Each of the two lifting columns on a gantry is an upright steel hollow section, 75 x 125 mm with a 6 mm wall and 12 mm outer corner radii. Its foot is closed by a welded plate. Close the top as well, so that dust and dropped screws stay out.

The cap carries no load beyond a hand leaning on it. A lifting slide passes close along one side of the column, so nothing may stand out beyond the section's outline. The column is welded, heated for stress relief and then painted, and it may have no other opening. Ten caps a year.

With no load to carry, the cap only has to close the tube and weld well. It is a 3 mm plate of S235, laser-cut to the column's own outline: 75 x 125 mm with 12 mm corners. Flush edges keep the slide's path clear, and the cap rests on the full 6 mm wall while it is welded round its edge. The weld bead stands out from the flush seam, so it is ground back to the column's outline before painting.

A 4.5 mm hole in the middle is the one feature that matters. Without it the column would be sealed, and the air inside would blow through the last of the weld and build up pressure in the stress-relief furnace.

CAD program (CadQuery, mm):

```python
"""Column cap."""

import cadquery as cq

CAP_T = 3
COLUMN = (75, 125, 6)

section = COLUMN

cap = (
    cq.Workplane("XY")
    .rect(section[0], section[1])
    .extrude(CAP_T)
    .edges("|Z")
    .fillet(2 * section[2])
    .faces(">Z")
    .workplane(origin=(0, 0, CAP_T))
    .hole(4.5)  # vent
)

result = cap
```
